Side brushes sweep dirt toward a robot vacuum's suction slot. The hub carries the bristles. Heights are from the floor.

- Shaft: ends in a hexagon head, 5.5 mm over flats, from 6 to 10, with an M2.5 thread from below. The screw's head is 5 mm across and 2.1 high.
- The fixed post round the shaft begins at 10.2, 7.4 mm across.
- The hub turns in a dished recess, 42 mm across at height 6 and 38 at 13.
- Bristles: bought bundles of nylon filament, 2.5 mm across. They must press on the floor and reach 48 mm from the axis.
- 4 mN m at 101 rpm; the drive slips at 10.
- Users change the brush with one screw.
- 200,000 a year, both hands alike.

The bristles wear, so the hub is a cheap throwaway: a polypropylene moulding, drilled afterwards for the bundles. Drilling avoids eight slanted cores in the mould.

The hub is 31 mm across, well inside the recess. Eight holes of 2.4 mm go through a solid rim 4 mm thick and squeeze the 2.5 mm bundles. Inside the rim is an open channel, where a hot tool can reach the ends and melt them to knobs.

The holes point 13° down from a height of 4.9 mm. A straight bristle 32.8 mm long would end 32.8 × sin 13° = 7.4 mm lower, 2.5 mm under the floor, so the floor bends it and it presses.

A hexagon socket, 3.6 mm deep, carries the torque, and the screw only holds the hub up. Its head sits in a recess and ends 0.2 mm inside the hub's lower face. The top stays 0.6 mm below the fixed post.

The part in build123d (millimetres):

```python
"""Brush hub."""

import math
from build123d import *

DRAFT = 1  # degrees, on walls
LEAST_DRAFT = 0.6  # degrees, on posts and notches
TUFTS = 8
TUFT_HOLE = 2.4
TUFT_Z = 4.9
TUFT_DROOP = 13
HUB_R, HUB_RIM, HUB_Z, HUB_TOP = 15.5, 4, 2.2, 9.6
SPINDLE_HEX = 5.5
SPINDLE_Z = 6
SPINDLE_THREAD = 2.5
UP = (Align.CENTER, Align.CENTER, Align.MIN)
CUT = Mode.SUBTRACT
MIDDLE = ((0, 0),)


def slope(degrees=DRAFT):
    return math.tan(math.radians(degrees))


def post(d, tip, root, places=MIDDLE, mode=Mode.ADD, draft=LEAST_DRAFT):
    """A round boss or core pin that is d across at height tip and widens toward height root."""
    h = abs(root - tip)
    radii = (d / 2, d / 2 + h * slope(draft))[::1 if tip < root else -1]
    with Locations(*[(x, y, min(tip, root)) for x, y in places]):
        if draft:
            Cone(*radii, h, align=UP, mode=mode)
        else:
            Cylinder(d / 2, h, align=UP, mode=mode)


def bore(d, z0, z1, places=MIDDLE):
    post(d, z0, z1, places, CUT, 0)


def block(sketch, wide, narrow, mode=Mode.ADD, draft=DRAFT):
    """The sketch, laid at height wide and extruded with draft to height narrow."""
    for face in sketch.faces():
        face = face.moved(Location((0, 0, wide)))
        facing = face if (face.normal_at().Z > 0) == (narrow > wide) else -face
        extrude(facing, abs(narrow - wide), taper=draft, mode=mode)


def turned(points, mode=Mode.ADD, rounds=(), at=(0, 0)):
    """A section of (radius, height) points, revolved; rounds: (point number, radius)."""
    with BuildSketch(Plane.XZ) as section:
        Polygon(*points, align=None)
        for k, r in rounds:
            fillet(section.vertices().sort_by_distance((*points[k], 0))[0], r)
    revolve(section.sketch.moved(Location(at)).faces(), Axis((*at, 0), (0, 0, 1)), mode=mode)


def hexagon(flats):
    with BuildSketch() as plan:
        RegularPolygon(flats / 2, 6, major_radius=False)
    return plan.sketch


TUFT_PLACES = [Rotation(0, 0, k * 360 / TUFTS) * Location((HUB_R, 0, TUFT_Z), (0, TUFT_DROOP, 0)) for k in range(TUFTS)]


def hub_blank():
    with BuildPart(mode=Mode.PRIVATE) as hub:
        inner, floor, seat = HUB_R - HUB_RIM, HUB_Z + 1.5, SPINDLE_Z - 1.5
        turned([(0, seat), (2.8, seat), (2.9, HUB_Z), (HUB_R - 0.1, HUB_Z), (HUB_R + 0.02, TUFT_Z + 2.8), (inner + 0.1, TUFT_Z + 2.8), (inner, floor),
                (4.7, floor), (4.55, HUB_TOP), (0, HUB_TOP)], rounds=((3, 1),))
        block(hexagon(SPINDLE_HEX + 0.2), HUB_TOP, SPINDLE_Z, CUT, LEAST_DRAFT)
        bore(SPINDLE_THREAD + 0.3, seat, SPINDLE_Z)
    return hub.part


with BuildPart() as hub:
    add(hub_blank())
    with Locations(*TUFT_PLACES), Locations((-HUB_RIM / 2, 0, 0)):
        Cylinder(TUFT_HOLE / 2, HUB_RIM + 1.4, rotation=(0, 90, 0), mode=CUT)

result = hub.part
```
